This part closes a DN50 PN25-40 raised-face branch (EN 1092-1) and carries a pressure gauge. A thin foil keeps slurry out, and oil behind it takes the pressure up to the gauge.

Heights are from the sealing face. The foil is 61 mm across and 0.1 thick. Four rings of waves, 5 mm wide and 0.5 high, run from radius 6 to 26, and its rim is flat. It must sit behind the face, displace at least 0.5 cm³, and be carried if the oil is lost.

On top, at 20 mm, stands a welded neck with a 27 mm hexagon, a 3 mm oil way and a spigot 11.95 across and 5.8 long. The oil is filled from above under vacuum, with the foil sucked back. A 4 mm ball under an M5 × 8 screw then shuts the port.

Pressure is 2.5 MPa, at worst 3.125. The slurry is mildly acidic. We need 2,000 a year.

The branch standard gives me 165 × 20 mm, the 102 mm raised face and four 18 mm holes on 125. The slurry calls for 316. I turn it from a sawn blank, with face and foil seat in one chucking so that they run true.

The foil's rim sits 0.6 mm deep in a 62 mm recess. Inside 57 mm I turn a bed with the foil's own waves, laid on a 2° cone. That is 1 mm deep at the centre, so the foil displaces π × 28.5² × 1.0 / 3 = 850 mm³ and then lies on the bed.

A 2 mm bore leads up to the 12 mm socket for the neck. The fill port stands at radius 27, clear of the hexagon, and the point of its 4.2 mm drill is the ball's seat. With the foil sucked onto its bed the port would be cut off, so a channel 1 mm wide, cut deeper than the waves, joins it to the centre.

CAD program (FreeCAD, mm):

```python
"""Flange."""

from math import atan2, cos, radians, sin, tan

import FreeCAD as App
import Part
from FreeCAD import Vector

FLANGE_D, FLANGE_H, FACE_D, FACE_H, BOLT_CIRCLE, BOLT_D = 165, 20, 102, 2, 125, 18
SPIGOT_D = 12
SPIGOT_L = 6
BED_HOLE = 2
WAVE_START = 6
WAVE_PITCH = 5
WAVE_H = 0.5
WAVES = 4
RECESS_D, RECESS_H, BED_D, BED_SLOPE = 62, 0.6, 57, 2  # the foil sweeps 0.85 cm3 before it lies on its bed; tube and cold oil take 0.5
FILL_R = 27
FILL_ANGLE = 197
FILL_THREAD = 5
SEAT_D = 1.5
SEAT_DEPTH = 10
FILL_DRILL = 4.2
FILL_TAP = 8.4
CHANNEL_W = 1
CHANNEL_Z = 2.3

ORIGIN, Z_AXIS = Vector(0, 0, 0), Vector(0, 0, 1)


def around(r, angle):
    return Vector(r * cos(radians(angle)), r * sin(radians(angle)), 0)


POINT = radians(118 / 2)  # of a drill
FILL_AT, SEAT_Z = around(FILL_R, FILL_ANGLE), FLANGE_H - SEAT_DEPTH


def drilled(d, z0, z1, at):
    """A blind hole that ends in the drill's point, beyond z1."""
    point_h = d / 2 / tan(POINT)
    shank = Part.makeCylinder(d / 2, z0 - z1, at + Vector(0, 0, z1))
    point = Part.makeCone(0, d / 2, point_h, at + Vector(0, 0, z1 - point_h))
    return shank.fuse(point)


def bore(d, depth=FLANGE_H, at=ORIGIN):
    """A flat-bottomed hole, down from the top of the flange."""
    return Part.makeCylinder(d / 2, depth, at + Vector(0, 0, FLANGE_H - depth))


def on_bed(x, y):
    """A point of the flat foil, moved to the cone of the bed."""
    slope = radians(BED_SLOPE)
    x -= BED_D / 2
    return Vector(BED_D / 2 + x * cos(slope) + y * sin(slope), 0, RECESS_H - x * sin(slope) + y * cos(slope))


def bed_recess():
    """The foil's waves, pressed in to a shallow cone: the bed that bears it under vacuum, overload or loss of oil."""
    start = on_bed(0, 0)
    edges = [Part.LineSegment(start, on_bed(WAVE_START, 0)).toShape()]
    x, y = WAVE_START, 0
    heading = 0
    for _ in range(WAVES):
        for run, rise in ((0.25, 0.5), (0.5, 0), (0.25, -0.5)):
            dx, dy = run * WAVE_PITCH, rise * WAVE_H
            chord = atan2(dy, dx)
            bulge = tan((chord - heading) / 2)
            middle = on_bed(x + (dx + dy * bulge) / 2, y + (dy - dx * bulge) / 2)
            edges.append(Part.Arc(on_bed(x, y), middle, on_bed(x + dx, y + dy)).toShape())
            x, y = x + dx, y + dy
            heading = 2 * chord - heading  # each arc leaves along the end of the last
    rim = Part.makePolygon([
        on_bed(x, y),
        on_bed(BED_D / 2, 0),
        Vector(RECESS_D / 2, 0, RECESS_H),
        Vector(RECESS_D / 2, 0, 0),
        Vector(start.x, 0, 0),
        start,
    ])
    profile = Part.Face(Part.Wire(edges + rim.Edges))
    return profile.revolve(ORIGIN, Z_AXIS, 360)


flange = Part.makeCylinder(FLANGE_D / 2, FLANGE_H - FACE_H, Vector(0, 0, FACE_H))
flange = flange.makeChamfer(2, [min(flange.Edges, key=lambda e: e.CenterOfMass.z)])
flange = flange.makeChamfer(0.4, [max(flange.Edges, key=lambda e: e.CenterOfMass.z)])
face = Part.makeCylinder(FACE_D / 2, FACE_H)

# this channel keeps the fill port open while the foil lies on its bed
channel = Part.makeBox(FILL_R, CHANNEL_W, CHANNEL_Z, Vector(0, -CHANNEL_W / 2, 0))

result = flange.fuse(face)
# the seam of the bed runs along the channel
for tool in (bed_recess(), channel):
    result = result.cut(tool.rotated(ORIGIN, Z_AXIS, FILL_ANGLE))

holes = [
    bore(BED_HOLE),
    bore(SPIGOT_D, SPIGOT_L),
    bore(SEAT_D, at=FILL_AT),
    bore(FILL_THREAD, FILL_TAP, FILL_AT),
    drilled(FILL_DRILL, FLANGE_H, SEAT_Z, FILL_AT),  # its point is the ball's seat
]
holes += [bore(BOLT_D, at=around(BOLT_CIRCLE / 2, 45 + 90 * i)) for i in range(4)]
for hole in holes:
    result = result.cut(hole)

result = result.removeSplitter()
Part.show(result)
```
